Wanted: one bracket that joins a servo to the next link of a walking robot, usable on the servo's side or its tail.

From the servo's output axis and mid-plane:
- the two flange faces are 32 mm apart. On the side, each has M2 holes 13.5 mm off the axis, at 6.5 and 22.5 mm behind it; on the tail, two holes 16 mm apart, 36 mm behind the axis. Nuts sit in the servo;
- the servo's flanges end 2.5 mm outside these holes. Inside them the case rises above the flange faces: its raised panels begin 3.3 mm from the holes, and a rib on the back comes within 2.7 mm of the side's row;
- the horn, 22 mm in diameter, turns between 16.3 and 20.5 mm from the mid-plane and must not be touched;
- the next link has a flat face with four 2.2 mm holes on a 16 mm square. It may be attached or removed while the servo is in place.

The worst loads are 1.2 N m in the plane of the joint face, and 0.85 N m prising it open. Yearly need: 2,000. Special tools cannot be paid for.

A low channel reaches both flange faces and gives a flat web for the next link. I cut it from 1.5 mm 5052 and fold it twice, 24 mm wide and 8 mm deep. The inside is 32.3 mm: the 0.3 mm takes the scatter of two bends, and the screws draw the flanges in.

The flange holes lie 5.5 mm from the web's face, so a 4 mm screw head clears the bend by 0.5 mm. Their edges are only 1.4 mm from the bend, where two sheet thicknesses, 3 mm, are usual, and folding would draw them oval. So I cut them at 1.8 mm in the flat and drill them to 2.2 mm after folding, the size that the program shows. On the servo's side, a square flange corner would pass only 0.3 mm from the horn; a 2.5 mm radius makes that 0.9 mm.

With a servo in place the back of the web is out of reach, so its four holes are 3.6 mm, for self-clinching M2 nuts. On the 16 mm square, the 1.2 N m shears each screw with about 27 N, and the prising moment pulls two of them with about 27 N each.

CAD program (CadQuery, mm):

```python
"""Side bracket. Fits the flange holes of an AX-12 servo, 16 apart, on its side or its tail.

The origin is the middle of the web's outer face, with the flanges toward +x. The servo's mid-plane is z = 0;
its output axis is parallel to z, at x = 19, y = 14.5 or -14.5 with the bracket on the side, and at x = 41.5, y = 0 with it on the tail.
"""

import cadquery as cq

SHEET = 1.5
BEND_R = 1.5
FOLD = BEND_R + SHEET  # from a web's outer face to the flat of its flange
M2_HOLE = 2.2
SQUARE = 16  # every web is screwed to the next by four M2 on this square
M2_CLINCH_HOLE = 3.6
FLANGE_SPAN = 32
BRACKET_W, BRACKET_DEPTH, BRACKET_HOLE = 24, 8, 5.5
BRACKET_R = 2.5  # the flanges' corners stand 0.9 off the turning horn
BRACKET_PLAY = 0.3  # takes the scatter of two bends; the screws draw the flanges in
BRACKET_SPAN = FLANGE_SPAN + BRACKET_PLAY + 2 * SHEET
BOTH = (1, -1)
SQUARE_HOLES = [(a * SQUARE / 2, b * SQUARE / 2) for a in BOTH for b in BOTH]


def channel(span, depth, width):
    """Folded channel: the web's outer face on x = 0, flanges toward +x, span over their outer faces."""
    outer = (
        cq.Workplane("XY")
        .box(depth, width, span, centered=(False, True, True))
        .edges("|Y and <X")
        .fillet(FOLD)
    )
    inner = (
        cq.Workplane("XY", origin=(SHEET, 0, 0))
        .box(depth, width, span - 2 * SHEET, centered=(False, True, True))
        .edges("|Y and <X")
        .fillet(BEND_R)
    )
    return outer.cut(inner)


def square_holes(d=M2_HOLE):
    return cq.Workplane("YZ").pushPoints(SQUARE_HOLES).circle(d / 2).extrude(SHEET)


span = BRACKET_SPAN
depth = BRACKET_DEPTH
width = BRACKET_W
openings = square_holes(M2_CLINCH_HOLE)
hole_at = BRACKET_HOLE
hole_ys = (-SQUARE / 2, SQUARE / 2)
hole_d = M2_HOLE  # finished size: cut at 1.8 in the flat and drilled after folding, which would draw them oval
corner = BRACKET_R

flange_holes = (
    cq.Workplane("XY")
    .pushPoints([(hole_at, y) for y in hole_ys])
    .circle(hole_d / 2)
    .extrude(span / 2, both=True)
)

result = (
    channel(span, depth, width)
    .edges("|Z and >X")
    .fillet(corner)
    .cut(openings)
    .cut(flange_holes)
)
```
